Behind a servo motor's housing, this shield locates the shaft and houses the resolver and the cable connectors; 10,000 a year are needed, sealed to IP54. Taking depths from the housing's rear face and heights from the axis, it carries a 28 × 8 mm bearing from 1 to 9 mm deep, which is loaded with 211 N radially and, with the preload, 335 N axially and enters from the front with a shim and circlip, then a 36.83 mm resolver from 13 mm, which must turn for setting before three M3 cleats at 21.6 mm radius grip it. The housing has a 56 mm bore, four M3 tie screws at ±17 across and ±26.2 up and, seen from the cover, a 3 mm dowel 27.8 mm to the right and 13.6 mm below the axis; two winding sockets, 4 × 12 and 4 × 7 mm, come through at 20.9 mm radius, the first 30° to the right of the top and the second 30° to the left, a 3 mm plate lies 32 mm up and carries two connectors, 17 mm deep and 14.5 mm to each side, with M2.5 screws on a 19.8 mm square, and a cover closes the back with four M3 screws.

So many seats and threads in one body call for a die casting, in A380. It is an open box, 39 mm deep with a 3.4 mm floor, faced to 3 mm where it meets the housing, that draws off its core towards the cover.

The bearing hub stands on the floor, with a shoulder behind the bearing to take the axial load and a circlip groove in front. The resolver seat, 36.86 mm, is turned across four ribs. Three hold the cleats' threads, and the fourth gives the earth lead a bright seat and a screw of its own.

The top rises to 32 mm as a flat for the connectors. Their M2.5 threads are blind, in ribs and filled corners, so no screw opens a path into the room. Each 16 mm lead way has an O-ring seat.

Two windows in the floor pass the winding's sockets with 0.5 mm of play, so the shield comes off without cutting leads. Small recesses seal the tie screws' shanks.

CAD program (CadQuery, mm):

```python
"""Rear shield."""

import math
import cadquery as cq

FRAME = 62
STOCK = 0.4  # on the machined faces of pressure die castings
DRAFT = 1.5
LEAD_IN = 0.5
REGISTER_PLAY = 0.02
REGISTER_L = 5
CORD = 1.5  # all O-rings but those of the tie screws
CORD_GROOVE_DEEP, CORD_GROOVE_W, CORD_GROOVE_FROM = 1.2, 2, 1.2
M3 = 3
M3_CORE = 2.5
M3_CLOSE = 3.2
TAP_RUN_OUT = 0.8  # drilled past a blind thread
DRILL_POINT = 140
FLANGE_T = 8
CLIP_PLAY = 0.1
HOUSING_L = 105
TOP_FLAT_W = 34
REAR_AT = FLANGE_T + HOUSING_L
TIE_X = TOP_FLAT_W / 2
TIE_Y = 26.2
TIE_L = 115
TIE_GRIP = 5
TIE_SEAL_D = 4.6
TIE_SEAL_DEEP = 1.3
DOWEL_HOLE, DOWEL_DEEP, HOLE_CHAMFER = 3.1, 4.5, 0.3  # in the shields
TIE_HEAD_AT = FLANGE_T - TIE_GRIP + TIE_L
TIES = [(sx * TIE_X, sy * TIE_Y) for sx in (1, -1) for sy in (1, -1)]
DOWEL = (27.8, -13.6)
STATOR_D = 56
PLUG_T = 4
HEADER_R = 20.9
POWER_PLUG_L = 12
POWER_PLUG_ANGLE = 60
SENSOR_PLUG_L = 7
SENSOR_PLUG_ANGLE = 120
REAR_BEARING_D = 28
REAR_BEARING_W = 8
REAR_BEARING_AT = 114
REAR_CLIP_T, REAR_CLIP_GROOVE_D = 1.2, 29.4
SHIM_T = 0.5
SPACER_L = 4
REAR_SEAT_D = REAR_BEARING_D + 0.01
REAR_BEARING_END_AT = REAR_BEARING_AT + REAR_BEARING_W
REAR_CLIP_AT = REAR_BEARING_AT - SHIM_T - REAR_CLIP_T
RESOLVER_D = 36.83
RESOLVER_FLANGE = 3
CLAMP_R = 21.6
CLAMP_ANGLES = (30, 150, 270)
HEEL_D, HEEL_H, HEEL_FACED_D = 46.6, 0.3, 9  # each clamp bridges from this ledge to the resolver's flange, and presses it with 600 N at 0.9 N m
RESOLVER_SEAT_D = RESOLVER_D + 0.03
RESOLVER_AT = REAR_BEARING_END_AT + SPACER_L
CLAMP_AT = RESOLVER_AT + RESOLVER_FLANGE
EARTH_ANGLE = 330
SHOULDER, RISER_W, RISER_TOP, CORNER_R = 29, 58, 32, 2
REAR_L, REAR_DRAFT, REAR_FLOOR, ROOM, ROOM_R = 39, 0.8, 3, 54, 1.8
REAR_HUB_D, REAR_HUB_L, REAR_SHOULDER_D, REAR_SHOULDER_T = 34.5, 3, 24, 2.5
REAR_RING_BORE, RESOLVER_RECESS_D, ROOT_R = 50.4, 32, 0.5
PAD_W, PAD_FROM, PAD_END, PAD_TAP = 6.4, 14, 30, 6.8
TIE_BOSS_D, TIE_SINK_D = 7.6, 6
SCREW_RIB_W, SCREW_RIB_LOW, SCREW_RIB_END, SCREW_RIB_DRAFT = 4.8, 24, 30.5, 1  # under the connectors' screws
WINDOW_PLAY, WINDOW_DRAFT = 0.5, 3
COVER_X, COVER_UP, COVER_DOWN, COVER_BOSS_D, COVER_TAP = 27, 24, 27, 6, 6
CORNER_FILL_LOW = 18  # the upper corners are filled down to here, as a land for the gasket inside the cover's screws
COVER_SCREWS = [(sx * COVER_X, y) for sx in (1, -1) for y in (COVER_UP, -COVER_DOWN)]
HEEL_TOP = CLAMP_AT - REAR_AT
PAD_TOP = HEEL_TOP - HEEL_H
REAR_TAPER = (REAR_L + STOCK) * math.tan(math.radians(REAR_DRAFT))
SOCKET_X, SOCKET_AT = 14.5, 130
SOCKET_HOLES = 19.8
LEAD_WAY_D = 16
SOCKET_THREAD = 2.5
SOCKET_CORE = 2.05
SOCKET_TAP = 5.8
SOCKET_DRILL = 6.5
LEAD_WAY_DEEP, PLATE_CORD_BORE = 10, 17
SOCKET_SCREWS = [(side * SOCKET_X + sx * SOCKET_HOLES / 2, sy * SOCKET_HOLES / 2) for side in (-1, 1) for sx in (-1, 1) for sy in (-1, 1)]


def polar(radius, angle):
    return (radius * math.cos(math.radians(angle)), radius * math.sin(math.radians(angle)))


def slope(length, angle=DRAFT):
    return length * math.tan(math.radians(angle))


CLAMPS, EARTH = [polar(CLAMP_R, angle) for angle in CLAMP_ANGLES], polar(CLAMP_R, EARTH_ANGLE)


def half_section(points):
    """The sketch for a revolve about z, from (radius, z) or (radius, z, corner radius)."""
    outline = [p[:2] for p in points]
    section = cq.Sketch().polygon([*outline, outline[0]])
    for r, z, radius in [p for p in points if len(p) == 3]:
        section = section.reset().vertices(cq.selectors.NearestToPointSelector((r, z, 0))).fillet(radius)
    return section.reset()


def turned(section):
    return cq.Workplane("XZ").placeSketch(section).revolve(360, (0, 0, 0), (0, 1, 0))


def blind_hole(d, deep, thread=0, thread_deep=0):
    """A drilled hole from z = 0 down, ending in the drill's point; its thread is drawn at the major diameter."""
    mouth = [(thread / 2, 0), (thread / 2, -thread_deep), (d / 2, -thread_deep)] if thread else [(d / 2, 0)]
    return turned(half_section([(0, 0), *mouth, (d / 2, -deep), (0, -deep - slope(d / 2, 90 - DRILL_POINT / 2))]))


def tapped_m3(deep):
    return blind_hole(M3_CORE, deep + TAP_RUN_OUT, M3, deep)


def chamfered_mouth(d):
    """The lead-in of a hole that runs from z = 0 down."""
    return cq.Workplane(obj=cq.Solid.makeCone(d / 2 - HOLE_CHAMFER, d / 2 + HOLE_CHAMFER, 2 * HOLE_CHAMFER, cq.Vector(0, 0, -2 * HOLE_CHAMFER)))


def dowel_hole():
    return blind_hole(DOWEL_HOLE, DOWEL_DEEP).union(chamfered_mouth(DOWEL_HOLE))


def register_cut(d, face, way):
    """What the lathe takes off outside a register of diameter d that stands on a face; way: +1 if it points along z."""
    r, floor = (d - REGISTER_PLAY) / 2, d / 2 - CORD_GROOVE_DEEP
    near, far = CORD_GROOVE_FROM, CORD_GROOVE_FROM + CORD_GROOVE_W
    outline = [(FRAME, 0), (r, 0), (r, near), (floor, near), (floor, far), (r, far), (r, REGISTER_L - LEAD_IN), (r - LEAD_IN, REGISTER_L), (FRAME, REGISTER_L)]
    return half_section([(x, face + way * z) for x, z in outline])


def rear_shield_casting():
    """As it leaves the die, which parts at the block's front edge."""
    back, hub = REAR_L + STOCK, REAR_HUB_D / 2
    inner_screw, outer_screw = SOCKET_X - SOCKET_HOLES / 2, SOCKET_X + SOCKET_HOLES / 2
    register, inner, bore = STATOR_D / 2 + STOCK, REAR_RING_BORE / 2, REAR_BEARING_D / 2 - STOCK
    shoulder, floor, top = REAR_BEARING_END_AT - REAR_AT - STOCK, RESOLVER_AT - REAR_AT + STOCK, HEEL_TOP + STOCK
    web = shoulder + STOCK + REAR_SHOULDER_T

    half, fill = ROOM / 2, outer_screw - SCREW_RIB_W  # filled corners under the connectors' outer screws
    mouth = (
        cq.Sketch()
        .polygon([(-half, -half), (half, -half), (half, CORNER_FILL_LOW), (fill, half), (-fill, half), (-half, CORNER_FILL_LOW), (-half, -half)])
        .push([(x, y) for x, y in COVER_SCREWS if y < 0])
        .circle(COVER_BOSS_D / 2, mode="s")
        .reset()
        .vertices()
        .fillet(ROOM_R)
        .reset()
    )
    room = cq.Workplane("XY").placeSketch(mouth).extrude(back - REAR_FLOOR, taper=DRAFT).mirror("XY", (0, 0, back / 2))

    block = (
        cq.Sketch()
        .push([(0, (SHOULDER - FRAME / 2) / 2)])
        .rect(FRAME, FRAME / 2 + SHOULDER)
        .reset()
        .vertices()
        .fillet(CORNER_R)
        .reset()
    )
    casting = cq.Workplane("XY", origin=(0, 0, -STOCK)).placeSketch(block).extrude(back + STOCK, taper=REAR_DRAFT)
    riser_h = RISER_TOP + REAR_TAPER + STOCK / 2
    riser = (  # riser for the connectors
        cq.Workplane("XY", origin=(0, 0, -STOCK))
        .moveTo(0, riser_h / 2)
        .rect(RISER_W - 0.2, riser_h)
        .extrude(back + STOCK, taper=REAR_DRAFT)
    )
    casting = casting.union(riser).cut(room)
    casting = casting.union(turned(half_section([(0, REAR_FLOOR), (hub + slope(web - REAR_FLOOR, 2), REAR_FLOOR), (hub, web), (0, web)])))  # bearing hub

    pads = (  # ribs that seat the resolver, with the threads for its clamps and the earth lug
        cq.Sketch()
        .push([
            cq.Location(cq.Vector(*polar(PAD_FROM + FRAME / 4, angle), 0), cq.Vector(0, 0, 1), angle)
            for angle in (EARTH_ANGLE, *CLAMP_ANGLES)
        ])
        .rect(FRAME / 2, PAD_W)
        .reset()
        .rect(2 * PAD_END, 2 * PAD_END, mode="i")
    )
    casting = casting.union(cq.Workplane("XY", origin=(0, 0, REAR_FLOOR)).placeSketch(pads).extrude(top - REAR_FLOOR, taper=DRAFT))

    rib_h = RISER_TOP - 2 - SCREW_RIB_LOW
    ribs = (  # ribs under the connectors' inner screws
        cq.Workplane("XY", origin=(0, 0, REAR_FLOOR))
        .pushPoints([(sx * inner_screw, SCREW_RIB_LOW + rib_h / 2) for sx in (1, -1)])
        .rect(SCREW_RIB_W + 2 * slope(SCREW_RIB_END, SCREW_RIB_DRAFT), rib_h)
        .extrude(SCREW_RIB_END - REAR_FLOOR, taper=SCREW_RIB_DRAFT)
    )
    rib_roots = cq.selectors.BoxSelector(
        (-inner_screw - SCREW_RIB_W, SCREW_RIB_LOW + 1, REAR_FLOOR + 1),
        (inner_screw + SCREW_RIB_W, ROOM / 2, SCREW_RIB_END - 1),
    )
    casting = casting.union(ribs).edges(rib_roots).fillet(2 * ROOT_R)

    seats = (  # seats of the tie screws
        cq.Workplane("XY", origin=(0, 0, REAR_FLOOR))
        .pushPoints(TIES)
        .circle(TIE_BOSS_D / 2)
        .extrude(TIE_HEAD_AT + STOCK - REAR_AT - REAR_FLOOR, taper=DRAFT)
    )
    casting = (
        casting.union(seats)
        .edges()
        .filter(lambda e: abs(e.startPoint().z - REAR_FLOOR) + abs(e.endPoint().z - REAR_FLOOR) < 0.01)
        .fillet(ROOT_R)
    )

    casting = casting.union(turned(half_section([
        (0, 0), (0, -REAR_HUB_L), (hub, -REAR_HUB_L, ROOT_R), (hub + slope(REAR_HUB_L, 3), -STOCK, 0.8),
        (inner - slope(REGISTER_L, 3), -STOCK, ROOT_R), (inner, -REGISTER_L), (register, -REGISTER_L),
        (register + slope(REGISTER_L, 3), -STOCK, ROOT_R), (register + 1, -STOCK), (register + 1, 0),
    ])))  # bearing hub and register
    casting = casting.cut(turned(half_section([
        (0, -REAR_HUB_L), (bore, -REAR_HUB_L), (bore - slope(shoulder + REAR_HUB_L, 2), shoulder),
        (REAR_SHOULDER_D / 2, shoulder), (REAR_SHOULDER_D / 2 + slope(web - shoulder, 4), web),
        (RESOLVER_RECESS_D / 2, web, 0.8), (RESOLVER_RECESS_D / 2 + slope(floor - web, 5), floor),
        (RESOLVER_D / 2 - STOCK - slope(top - floor, 4), floor), (RESOLVER_D / 2 - STOCK, top), (0, top),
    ])))

    # windows for the stator's two sockets
    for angle, length in ((POWER_PLUG_ANGLE, POWER_PLUG_L), (SENSOR_PLUG_ANGLE, SENSOR_PLUG_L)):
        outline = cq.Sketch().rect(PLUG_T + 2 * WINDOW_PLAY, length + 2 * WINDOW_PLAY).vertices().fillet(1.2).reset()
        window = (
            cq.Workplane("XY", origin=(HEADER_R, 0, -STOCK))
            .placeSketch(outline)
            .extrude(STOCK + REAR_FLOOR + ROOT_R, taper=-WINDOW_DRAFT)
            .rotate((0, 0, 0), (0, 0, 1), angle)
        )
        casting = casting.cut(window)
    return casting


seat, groove, socket = REAR_SEAT_D / 2, REAR_CLIP_GROOVE_D / 2, RESOLVER_SEAT_D / 2
slot, shoulder, floor = REAR_CLIP_AT - REAR_AT, REAR_BEARING_END_AT - REAR_AT, RESOLVER_AT - REAR_AT
slot_end = slot + REAR_CLIP_T + CLIP_PLAY
top = cq.Workplane(cq.Plane(origin=(0, RISER_TOP, SOCKET_AT - REAR_AT), xDir=(1, 0, 0), normal=(0, 1, 0)))

shield = rear_shield_casting().cut(turned(register_cut(STATOR_D, 0, -1)))
shield = shield.cut(turned(half_section([
    (0, -REAR_HUB_L), (seat + LEAD_IN, -REAR_HUB_L), (seat, LEAD_IN - REAR_HUB_L), (seat, slot), (groove, slot),
    (groove, slot_end), (seat, slot_end), (seat, shoulder), (0, shoulder),
])))  # bearing seat
shield = shield.cut(turned(half_section([
    (0, floor), (socket, floor), (socket, PAD_TOP - LEAD_IN), (socket + LEAD_IN, PAD_TOP), (HEEL_D / 2, PAD_TOP),
    (HEEL_D / 2, HEEL_TOP + 2 * STOCK), (0, HEEL_TOP + 2 * STOCK),
])))  # resolver seat
ledges = (  # ledges for the clamps, and a bright seat for the earth lug
    cq.Workplane("XY")
    .pushPoints([*[(x, y, HEEL_TOP) for x, y in CLAMPS], (*EARTH, PAD_TOP)])
    .cylinder(1, HEEL_FACED_D / 2, centered=(True, True, False))
)
shield = shield.cut(ledges)

# the back and the top are faced
shield = shield.intersect(cq.Workplane("XY", origin=(0, RISER_TOP - FRAME, REAR_L - FRAME)).box(2 * FRAME, 2 * FRAME, 2 * FRAME))

shield = (
    shield.copyWorkplane(cq.Workplane("XY", origin=(0, 0, REAR_L)))
    .pushPoints(TIES)
    .cboreHole(M3_CLOSE, TIE_SINK_D, REAR_AT + REAR_L - TIE_HEAD_AT)
)
shield = shield.cut(cq.Workplane("XY").pushPoints(TIES).circle(TIE_SEAL_D / 2).extrude(TIE_SEAL_DEEP))
shield = shield.cut(dowel_hole().rotate((0, 0, 0), (1, 0, 0), 180).translate((*DOWEL, 0)))
for x, y in COVER_SCREWS:
    shield = shield.cut(tapped_m3(COVER_TAP).translate((x, y, REAR_L)))
for x, y in (*CLAMPS, EARTH):
    shield = shield.cut(tapped_m3(PAD_TAP).translate((x, y, PAD_TOP)))
shield = (
    shield.copyWorkplane(top)
    .pushPoints(SOCKET_SCREWS)
    .cboreHole(SOCKET_CORE, SOCKET_THREAD, SOCKET_TAP, SOCKET_DRILL)
    .pushPoints([(-SOCKET_X, 0), (SOCKET_X, 0)])  # lead ways, each with a seat for an O-ring
    .cboreHole(LEAD_WAY_D, PLATE_CORD_BORE + 2 * CORD, CORD_GROOVE_DEEP, LEAD_WAY_DEEP)
)

result = shield
```
